- Job: carries leads and dog food in a drawer, 5 kg spread evenly.
- The four walls around it leave 327.5 mm from side to side and 398 mm from front to back, measured between inner faces.
- All four walls can be grooved to suit the sheet, up to 6 mm deep; the drawer sides are only 12 mm thick.
- It slides in from behind before the drawer back is fitted.
- Below it there is 25 mm of free height over the whole area.
- Dry indoor use; some sag is acceptable if the sheet stays in its grooves.
- Each cabinet has two drawers, which makes 20,000 a year.

Thickness is the one real choice. A 3 mm MDF sheet held on four edges sags about 0.0057 x q x a⁴ / D = 4 mm under 50 N, taking MDF at 2,500 MPa. That is visible but harmless with 25 mm free below. A 6 mm sheet would sag an eighth as much, for twice the material and wider grooves in thin drawer sides. I accept the sag.

The sheet is a plain sawn rectangle of 338.5 x 409 mm, so it reaches 5.5 mm into every groove. The last 0.5 mm of depth stays empty, so that the sheet cannot hold the drawer's corners open. It needs no holes or fasteners, as the four walls trap it.

The model, in CadQuery:

```python
"""Drawer bottom."""

import cadquery as cq

WIDTH = 800
BOARD = 15
THIN = 3  # thickness of the sheet
PANEL_SEAT = 5.5
INNER_W = WIDTH - 2 * BOARD
BAY_W = (INNER_W - BOARD) / 2
RUNNER_T = 13
BOX_L = 420
BOX_W = BAY_W - 2 * RUNNER_T
BOX_T = 12
BOX_BACK_AT = BOX_L - 16
width = BOX_W - 2 * BOX_T
height = BOX_BACK_AT - BOX_T / 2
thickness = THIN

result = cq.Workplane("XY").box(
    width + 2 * PANEL_SEAT, height + 2 * PANEL_SEAT, thickness
)
```
